Please design the cover for a small electronics box on the side of a washing drone. The box is open on its outer side, with a rim 66 x 60 mm and corners of 7 mm radius.

From the middle of the opening, four bosses stand level with the rim at 27.5 mm along the long side and 24.5 mm along the short side. They have 2.3 mm pilot holes, 10 mm deep, for 2.9 mm tapping screws with 5.5 mm heads. A foam gasket runs inside the bosses and stands 0.6 mm above the rim; the cover must press it level.

One of the two boxes on each machine holds a radio that talks to a pump on the ground. Both boxes get spray from any side, at -20 to 50 °C, and match the machine's painted parts. The volume is 200 a year.

The radio rules out a metal cover, since it would shield the signal. A mould isn't worth its price for 200 simple plates a year, so the lid is printed in PA12 and painted, with its seats masked.

It is a plain plate, 66 x 60 mm with 7 mm corners, flush with the box's rim. The inner face stays flat: it stops on the rim and bosses, and so sets the foam's squeeze at 0.6 mm whatever the torque on the screws.

The plate is 2 mm thick. The foam pushes only lightly, and neighbouring screws are at most 55 mm apart. Four 3.4 mm holes leave the 2.9 mm screws some play for the print's tolerance. They lie outside the gasket, so water that creeps past a screw doesn't get into the box.

The outer edge is rounded by 1.8 mm, so that a hose or lead doesn't catch on it.

CAD program (FreeCAD, mm):

```python
"""Side box lid."""

import FreeCAD as App
import Part
from FreeCAD import Vector

SIDES = (-1, 1)
M3_CLEAR = 3.4
BOX_L = 66
BOX_H = 60
BOX_R = 7
BOX_CORNER = 5.5
LID_T = 2
LID_POINTS = [(i * (BOX_L / 2 - BOX_CORNER), j * (BOX_H / 2 - BOX_CORNER)) for i in SIDES for j in SIDES]


def post(d, low, high, at=((0, 0),)):
    """Round bosses along z, or holes if they cut."""
    return [Part.makeCylinder(d / 2, high - low, Vector(x, y, low)) for x, y in at]


lid = Part.makeBox(BOX_L, BOX_H, LID_T, Vector(-BOX_L / 2, -BOX_H / 2, 0))
lid = lid.makeFillet(BOX_R, [e for e in lid.Edges if abs(e.CenterOfMass.z - LID_T / 2) < 0.01])
lid = lid.makeFillet(1.8, [e for e in lid.Edges if e.CenterOfMass.z > LID_T - 0.01])
lid = lid.cut(post(M3_CLEAR, 0, LID_T, LID_POINTS))

result = lid
Part.show(result)
```
